Design the upper half of a small robot arm's hand. Datum: the wrist axis at the forearm's mouth; x forward, z up; the halves meet at z = 0.

- Behind x = 3 it enters a collar with a 41.7 mm socket, 39 mm across two flats, 23.5 mm deep. A radial 2.6 mm screw comes through the flat at x = -10.
- Motor unit, 26.4 mm square: output axis at x = 30, top face at z = 10.2, with 1.95 mm holes at (6, 10.2) and (-15, -9.2).
- Its pinion's 7.8 mm journal spans z = 14.9 to 17.
- A rack slides along x at z = 10.7 to 14.7, between y = -10.5 and tooth tips at y = -4.3; its front 8.4 mm are wider and reach y = -0.2. Its front end must stop at x = 76.5.
- Four links turn on 3.6 mm pegs, z = 14.8 to 17.5, at (66, ±19.5) and (63, ±29.5). They swing 48°. Toothed sectors on the inner two, z = -2 to 2, mesh at y = 0 and reach x = 84.
- Lower half: a thread at (54.3, 21.3) under a 4.3 mm centring seat, a screw from below at (54.3, -21.3) through a 4.2 mm collar, 0.9 mm high.
- A 3 mm lamp shines up through the top at (19, 0), its flange at z = 15.4. Two pairs of 1 mm wires run along x over the motor unit and are gripped at (-16, 5), z = 11.8 and 12.8.
- Each finger presses with up to 8 N; payload 130 g at x = 130.
- The motor should be visible. 20,000 a year.

This half locates almost everything in the hand, so the parts can be laid into it upside down and the other half closed over them.

See-through polycarbonate shows the motor and is tough enough for the pivots. The shell is 2 mm thick, thinned to 1.4 mm round the spigot. The core leaves through the open seam, and meets the other half of the mould in the palm's windows, which the links need anyway.

Two pegs enter the unit's own screw holes and take its torque. A sleeve gives the pinion a second bearing beyond the rack, because the rack pushes it sideways. Ribs on both sides guide the rack with 0.2 mm of play on each side, and another rib stops it when the jaws are open.

The link pegs turn in 3.72 mm holes. Round pads thicken the palm there, to lengthen the bearings.

The collar's socket holds the rear ends of both halves together, so two screws in the palm are enough. Two tabs, 3 mm deep, line up the seam along the wrist tube.

The model, in CadQuery:

```python
"""Upper hand."""

import math
import cadquery as cq

WALL = 2
DRAFT = 1
LOW_DRAFT = 0.5
SHUT_OFF = 3  # the lean of a window's edges, where the mould's halves shut on each other
PLAY = 0.2
LEAD_IN = 0.4
PILOT = 2.15
SMALL_PILOT = 1.95
CLEAR = 2.9
BOSS, HEAD_ROOM, HEAD_TUBE = 5.8, 5.6, 8.4
SEAT = 4  # from the seam of two shells to the heads of their screws
CENTRING, CENTRING_H = 4.2, 0.9  # a collar round a screw that centres one moulding on the next
CENTRING_PLAY = 0.1
GATE_DIMPLE = 0.6  # room over the end of the pinion's journal, for the stub of its gate
WIRE_GRIP, WIRE_NOTCH = (1.5, 6.4), 1.8  # a rib, and its notch that pinches wires two abreast
JAW_OPENING = 50
COARSE = 1
SHIFT = 0.3  # pinions are shifted out and their wheels in
UNIT_SCREWS = [(-24, 10.2), (-45, -9.2)]
PINION_TEETH, PINION_SHANK = 10, 7.8
PINION = (0.5, 4.7, 4.7, 6.8)  # teeth from, to; screw seat; end of the outer journal
COLLAR_FRONT = 3
COLLAR_SCREW_X = -10
WRIST_R, WRIST_FLAT, WRIST_SPIGOT_R, WRIST_END = 22, 19.2, 20.6, -19.9
PALM_BACK, PALM_BACK_HALF, PALM_SIDE, PALM_ARC_X, PALM_ARC_R, PALM_HALF_T, PALM_WINDOW = 45, 24, (63.5, 35.5), 47, 38, 17, 57.8
PALM_SCREW = (54.3, 21.3)
SEAM_TAB, SEAM_TAB_T, SEAM_TAB_H = (14, 22), 1.3, 3  # on both sides of the upper shell; they line up the lower one
INNER_PIVOT, OUTER_PIVOT = (66, 19.5), (63, 29.5)
LINK_L = 32
PIVOT = 3.6
CRANK_R = 15
CRANK_ANGLE = -106
FINGER_PAD = -15.5
PIVOT_PLAY = 0.12
GRIP_DRIVE = (30, 0, 10.2)
RACK_Z = 10.7
RACK_BACK = -10.5
RACK_HEAD = 4.2
LIGHT = (19, 0, 15.4)
LIGHT_SEAT = 3.1  # a dab of silicone holds the bulb, and peels off when a unit is changed
GRIP = (-16, 5, 10.6, 2)
WIRE = 1


def tan(degrees):
    return math.tan(math.radians(degrees))


RACK_LINE = -(PINION_TEETH / 2 + SHIFT) * COARSE
LINK_OPEN = math.degrees(math.asin((-FINGER_PAD - INNER_PIVOT[1] + JAW_OPENING / 2) / LINK_L))
OPEN_CRANK_X = INNER_PIVOT[0] + CRANK_R * math.cos(math.radians(LINK_OPEN + CRANK_ANGLE))


def prism(x0, x1, y0, y1, z0, z1, draft=-LOW_DRAFT):
    """The rectangle lies at z0 and narrows toward z1 by the draft angle; a negative angle widens it."""
    length = abs(z1 - z0)
    step = length * tan(draft)
    if draft < 0:
        return prism(x0 + step, x1 - step, y0 + step, y1 - step, z1, z0, -draft)
    dx, dy = x1 - x0, y1 - y0
    plane = cq.Plane(((x0 + x1) / 2, (y0 + y1) / 2, z0), (1, 0, 0), (0, z0 - z1, 0))
    return cq.Workplane(plane).wedge(
        dx, length, dy, step, step, dx - step, dy - step, centered=(True, False, True)
    )


def peg(d, z0, z1, at=(0, 0), draft=LOW_DRAFT):
    """A round boss or hole, d across at z0, that narrows toward z1."""
    length = abs(z1 - z0)
    cone = cq.Solid.makeCone(
        d / 2, d / 2 - length * tan(draft), length,
        cq.Vector(at[0], at[1], z0), cq.Vector(0, 0, math.copysign(1, z1 - z0)),
    )
    return cq.Workplane(obj=cone)


def turned(profile, at=(0, 0)):
    """A profile of (radius, z) revolved about z."""
    return (
        cq.Workplane("XZ", origin=(at[0], at[1], 0))
        .polyline(profile).close()
        .revolve(360, (0, 0, 0), (0, 1, 0))
    )


def bore(d, z0, z1, at=(0, 0), lead=LEAD_IN):
    """A seat, d across at its mouth z0, with a lead-in there."""
    return turned([(0, z0), (d / 2 + lead, z0), (d / 2, z0 + math.copysign(lead, z1 - z0)), (d / 2, z1), (0, z1)], at)


def spigot(d, z0, z1, at=(0, 0), lead=LEAD_IN):
    """A journal, d across at its root z0, with a lead-in at its tip z1."""
    return turned([(0, z0), (d / 2, z0), (d / 2, z1 - math.copysign(lead, z1 - z0)), (d / 2 - lead, z1), (0, z1)], at)


def wire_grip(root):
    """A rib from the wall at root; wires are pressed into the notch in its tip."""
    x, y, tip, pairs = GRIP
    (thick, wide), half = WIRE_GRIP, WIRE_NOTCH / 2
    side = [(half + 0.5, tip), (half, tip + 0.5), (half - 0.04, tip + pairs * WIRE + 0.8)]
    notch = (
        cq.Workplane("YZ")
        .polyline([*side, *((-a, z) for a, z in side[::-1])]).close()
        .extrude(thick, both=True)
    )
    return prism(-thick / 2, thick / 2, -wide / 2, wide / 2, tip, root).cut(notch).translate((x, y, 0))


def palm_outline():
    # where the straight side meets the arc
    lean = math.atan2(PALM_SIDE[1] - PALM_BACK_HALF, PALM_SIDE[0] - PALM_BACK)
    a, b = PALM_BACK - PALM_ARC_X, PALM_BACK_HALF
    along = a * math.cos(lean) + b * math.sin(lean)
    length = -along + math.sqrt(along**2 - a**2 - b**2 + PALM_ARC_R**2)
    x, y = PALM_BACK + length * math.cos(lean), PALM_BACK_HALF + length * math.sin(lean)

    outline = (
        cq.Workplane("XY")
        .moveTo(PALM_BACK, -PALM_BACK_HALF)
        .lineTo(x, -y)
        .threePointArc((PALM_ARC_X + PALM_ARC_R, 0), (x, y))
        .lineTo(PALM_BACK, PALM_BACK_HALF)
        .close()
    )
    shield = cq.Face.makeFromWires(outline.val())
    shield = shield.fillet2D(2.6, [v for v in shield.Vertices() if v.X < PALM_BACK + 1])
    shield = shield.fillet2D(5, [v for v in shield.Vertices() if abs(v.Y) > PALM_SIDE[1] - 3])
    return shield.outerWire()


def tube(radius, x0, x1, flat, draft=LOW_DRAFT):
    """A half round along x, with a flat on top."""
    barrel = cq.Workplane("YZ", origin=(-50, 0, 0)).circle(radius).extrude(200)
    return prism(x0, x1, -30, 30, 0, flat, draft).intersect(barrel)


def hand_body(wall=0):
    """Spigot, wrist tube and palm; with wall, the room in them."""
    thin, (end, lean) = wall * 0.7, (WRIST_END - 1.4, SHUT_OFF) if wall else (WRIST_END, LOW_DRAFT)
    outline = palm_outline()
    if wall:
        outline = outline.offset2D(-wall, "intersection")[0]
    palm = cq.Workplane(obj=cq.Solid.extrudeLinear(outline, [], cq.Vector(0, 0, PALM_HALF_T - wall), DRAFT))
    if not wall:
        palm = palm.faces(">Z").edges().fillet(1)
    return (
        palm
        .union(tube(WRIST_SPIGOT_R - thin, end, 10, WRIST_FLAT - wall, lean))
        .union(tube(WRIST_R - wall, COLLAR_FRONT + wall, PALM_BACK + 0.6 - wall, WRIST_FLAT - wall))
        .union(tube(WRIST_R - wall, PALM_BACK - 5, PALM_BACK + 5, PALM_HALF_T - wall))
    )


def palm_windows():
    """One for each pair of links, and a low one between them for the sectors."""
    windows = [prism(PALM_ARC_X + 25, 90, -12, 12, 0, 5, SHUT_OFF)]
    for x, y in ((PALM_WINDOW + 4, 9.3), (PALM_WINDOW, 27.3)):  # each link window is stepped
        windows.append(prism(x, 95, y, 45, PALM_HALF_T - WALL, 0, -SHUT_OFF))
        windows.append(prism(x, 95, -45, -y, PALM_HALF_T - WALL, 0, -SHUT_OFF))
    return windows


reach, ceiling = WRIST_R + 1, PALM_HALF_T - WALL
sleeve, ledge = GRIP_DRIVE[2] + PINION[1] + 0.3, GRIP_DRIVE[2] + PINION[3] + GATE_DIMPLE
head, thread = PALM_SCREW, (PALM_SCREW[0], -PALM_SCREW[1])
pivots = [(x, s * y) for x, y in (INNER_PIVOT, OUTER_PIVOT) for s in (-1, 1)]
unit_places = [(GRIP_DRIVE[0] + a, GRIP_DRIVE[1] + b) for a, b in UNIT_SCREWS]
tab_y = math.sqrt((WRIST_R - WALL) ** 2 - SEAM_TAB_H**2) - PLAY / 2


def tabs(outer):
    return [(*SEAM_TAB, *sorted((s * (tab_y - SEAM_TAB_T), s * outer))) for s in (-1, 1)]


ribs = [
    peg(HEAD_TUBE, 0, reach, head, -LOW_DRAFT),
    peg(BOSS, 0, reach, thread, -LOW_DRAFT),
    *(peg(3.6, GRIP_DRIVE[2], WRIST_R, at, -DRAFT) for at in unit_places),  # posts that trap the power unit
    peg(BOSS, WRIST_FLAT - 8, reach, (COLLAR_SCREW_X, 0), -LOW_DRAFT),
    peg(5.6, LIGHT[2], LIGHT[2] + 12, LIGHT, -LOW_DRAFT),
    wire_grip(reach),
    *(prism(*root, 0, reach) for root in tabs(WRIST_R)),
    prism(14, PALM_BACK + 7, RACK_BACK - 1.4, RACK_BACK - 0.2, RACK_Z, reach),  # guides of the rack
    prism(PALM_BACK - 5, PALM_BACK + 7, RACK_LINE + 1.2, RACK_LINE + 2.4, RACK_Z, reach),
    prism(OPEN_CRANK_X + RACK_HEAD + 0.05, OPEN_CRANK_X + RACK_HEAD + 2, -9, -2, RACK_Z, reach),  # stops the open jaws
    peg(PINION_SHANK + 3.2, sleeve, reach, GRIP_DRIVE, -LOW_DRAFT),  # the pinion's outer bearing
]

# The ribs end halfway through the wall
shell = hand_body().cut(hand_body(WALL))
middle = hand_body(WALL / 2)
for rib in ribs:
    shell = shell.union(rib.intersect(middle))

for window in palm_windows():
    shell = shell.cut(window)

for at in pivots:
    shell = shell.union(peg(7, PALM_HALF_T - 1, PALM_HALF_T + 0.5, at, 5))
for at in pivots:
    shell = shell.cut(bore(PIVOT + PIVOT_PLAY, ceiling, PALM_HALF_T + 0.5, at, 0.3))

for at in unit_places:
    shell = shell.union(spigot(SMALL_PILOT - 0.18, GRIP_DRIVE[2], GRIP_DRIVE[2] - 2.5, at, 0.3))
for tab in tabs(tab_y):
    shell = shell.union(prism(*tab, 0, -SEAM_TAB_H, DRAFT))

shell = (
    shell
    .cut(bore(LIGHT_SEAT, LIGHT[2], LIGHT[2] + 4.3, LIGHT, 0.3))
    .cut(peg(6.5, WRIST_FLAT, ledge, GRIP_DRIVE, DRAFT))
    .cut(bore(PINION_SHANK + PLAY, sleeve, ledge, GRIP_DRIVE, 0.3))
    .cut(peg(PILOT + 0.05, WRIST_FLAT, WRIST_FLAT - 8, (COLLAR_SCREW_X, 0)))
)

# Screws of the palm
shell = (
    shell
    .union(spigot(CENTRING, 0, -CENTRING_H, head, 0.2))
    .cut(peg(CLEAR, SEAT, -1, head))
    .cut(peg(HEAD_ROOM, SEAT, reach, head, -LOW_DRAFT))
    .cut(peg(PILOT + 0.1, 0, ceiling, thread))
    .cut(bore(CENTRING + CENTRING_PLAY, 0, CENTRING_H + 0.2, thread, 0.2))
)

result = shell
```
